- On a robot's sprung drive arm, this piece takes the lower end of a coil spring and meets the stop that limits droop.
- Datum: the spring's axis, 220 mm behind the arm's pivot, at pivot height.
- The arm is an upright 10 mm steel plate, its near face 31 mm to one side of the axis.
- Spring: 38 mm outside, 3.2 mm wire, lower end 13 mm above the datum, 129 to 255 N.
- A fixed upright stop screw, 10 mm thick, runs down through the spring. It bears a rubber ring of 28 mm diameter, whose top is 12.5 mm below the datum and which should stop the arm at 4.5° of droop.
- The arm swings from there to 7.2° upward.
- Dry, dusty floor level. Two per robot, 1,000 a year.

The spring pushes 31 mm to the side of the arm, so the seat is a short cantilever: 255 N x 31 mm = 7.9 Nm. A 45 x 10 flat bar carries that at its weld with 10.5 MPa. S235 is enough, and it welds to the arm. The bar is sawn to 53.5 mm, then drilled and milled in one set-up.

A pocket 39 wide and 3 deep keeps the spring in place with 0.5 mm of play all round. Its floor is at 13 mm and the underside at 6 mm. At 4.5° the underside sinks 17 mm, and meets the rubber ring at the ring's rear edge.

The stop screw stays upright while the seat swings. At 7.2° the hole's edge moves up to 3.4 mm toward the screw. A 20 mm hole leaves 5 mm all round at rest, so at least 1.6 mm remains. The spring still stands on solid floor, since its inside is 31.6.

The part in FreeCAD (millimetres):

```python
"""Spring seat. Welded to the arm. The stop screw passes through it with room for the swing.
The origin is on the spring's axis at the seat's underside, 6 mm above the brief's datum. X points to the arm, Z up."""

import FreeCAD as App
import Part
from FreeCAD import Vector

TRACK = 445
SPRING_Y = 160
SPRING_SEAT = (45, 10)
SPRING_POCKET = (39, 3)
SPRING_SEAT_HOLE = 20
CARRIER_Y = -21.5
CARRIER_T = 10
SPRING_SEAT_SPAN = (-SPRING_SEAT[0] / 2, TRACK / 2 + CARRIER_Y - CARRIER_T - SPRING_Y)

width, thick = SPRING_SEAT
pocket_d, pocket_depth = SPRING_POCKET
x0, x1 = SPRING_SEAT_SPAN

seat = Part.makeBox(x1 - x0, width, thick, Vector(x0, -width / 2, 0))
pocket = Part.makeCylinder(pocket_d / 2, pocket_depth, Vector(0, 0, thick - pocket_depth))
hole = Part.makeCylinder(SPRING_SEAT_HOLE / 2, thick)
seat = seat.cut(pocket).cut(hole)

result = seat
Part.show(result)
```
